On top of a robot gripper, air cylinders raise pairs of suction cups to the work. This arm joins one cylinder to its pair.

Measured from the centre of the cylinder's yoke, x along the arm:

- The yoke is a flat face, 30 mm along x and 81 mm along y, with M5 threads at x ±10, y ±15.
- The threads at (−10, −15) and (10, 15) have centring sleeves of 9 mm outside diameter (h7) that stand 1.9 mm proud.
- The cups sit on threaded sleeves, M25 × 1.5, at (−100, −38) and (140, −38). Two nuts, 32 mm across flats, clamp each one.
- The work weighs 3 kg and sees 2 g: about 30 N on each cup, up or down.
- The arm rides on the cylinder, so low mass helps.
- Four a year.

Both cups stand 38 mm to one side of the yoke, so the arm is a straight bar with a tab. The bar is 290 × 50 mm, and its width seats the 32 mm nuts. The tab is 32 mm wide and reaches over the yoke to take all four screws. Its inner corners have a 6 mm radius.

Everything is cut from 12 mm 6061-T6 plate on a mill. At the tab's edge the far cup gives 30 N × 124 mm = 3.7 N m. Over 1,200 mm³ that is 3 MPa, and the tip moves about 0.04 mm.

The sleeve holes are 26 mm, half a millimetre clear all round, so the nuts decide the height. Two 9 mm seats (H7), 2.1 mm deep, in the underside take the centring sleeves. An arm put back after service then returns to the same place.

The part in OpenSCAD (millimetres):

```openscad
// Top arm.

$fn = 96;
eps = 0.01;

CLEAR_5 = 5.5;
EDGE = 0.8;  // chamfer round both faces and the sleeve holes
LEAD_IN = 0.4;  // chamfer at the mouths of the centring seats
CASE_W = 83;
YOKE_SCREWS = [for (x = [-15, 15], y = [-10, 10]) [x, y]];
CENTRING = 9;
CENTRING_SEAT = 2.1;
ARM_T = 12;
ARM_W = 50;
ARM_CUT = 9;
ARM_R = 6;
PAD_W = 32;
PLUNGER_HOLE = 26;
TOP_OUT = 38;
TOP_CUPS = [-100, 140];

ACROSS_SCREWS = [for (s = YOKE_SCREWS) [s[1], s[0]]];
TOP_HOLES = [for (y = TOP_CUPS) [y, -TOP_OUT]];

length = TOP_CUPS[1] - TOP_CUPS[0] + ARM_W;
width = ARM_W;
cut = ARM_CUT;
holes = TOP_HOLES;
screws = ACROSS_SCREWS;
middle = [(TOP_CUPS[0] + TOP_CUPS[1]) / 2, -TOP_OUT];
pad = [-TOP_OUT, CASE_W / 2];

// The two opposite screws of a yoke that have a centring sleeve.
function centred(screws) = [screws[0], screws[len(screws) - 1]];

// A convex outline as a plate with both faces chamfered.
module slab() {
    hull() {
        translate([0, 0, EDGE])
            linear_extrude(ARM_T - 2 * EDGE) children();
        linear_extrude(ARM_T) offset(delta = -EDGE) children();
    }
}

// Cutter for a round opening with both mouths chamfered.
module round_cut(r) {
    flare = EDGE + eps;
    translate([0, 0, -eps])
        cylinder(h = ARM_T + 2 * eps, r = r);
    translate([0, 0, -eps])
        cylinder(h = flare, r1 = r + flare, r2 = r);
    translate([0, 0, ARM_T - EDGE])
        cylinder(h = flare, r1 = r, r2 = r + flare);
}

module bar() {
    translate(middle)
        slab()
            hull() {
                square([length - 2 * cut, width], center = true);
                square([length, width - 2 * cut], center = true);
            }
}

module pad_plate() {
    translate([-PAD_W / 2, pad[0]])
        slab() square([PAD_W, pad[1] - pad[0]]);
}

// Fillet in the corner between the pad and the bar.
module corner() {
    x = PAD_W / 2 + ARM_R;
    y = middle[1] + width / 2 + ARM_R;
    difference() {
        translate([0, pad[0], 0])
            cube([x, y - pad[0], ARM_T]);
        translate([x, y, 0])
            round_cut(ARM_R);
    }
}

module centring_seat() {
    translate([0, 0, -eps])
        cylinder(h = CENTRING_SEAT + eps, d = CENTRING);
    translate([0, 0, -eps])
        cylinder(h = LEAD_IN + eps, r1 = CENTRING / 2 + LEAD_IN + eps, r2 = CENTRING / 2);
}

difference() {
    union() {
        bar();
        pad_plate();
        corner();
        mirror([1, 0, 0]) corner();
    }
    for (p = holes)
        translate(p) round_cut(PLUNGER_HOLE / 2);
    for (p = screws)
        translate([p[0], p[1], -eps])
            cylinder(h = ARM_T + 2 * eps, d = CLEAR_5);
    for (p = centred(screws))
        translate(p) centring_seat();
}
```
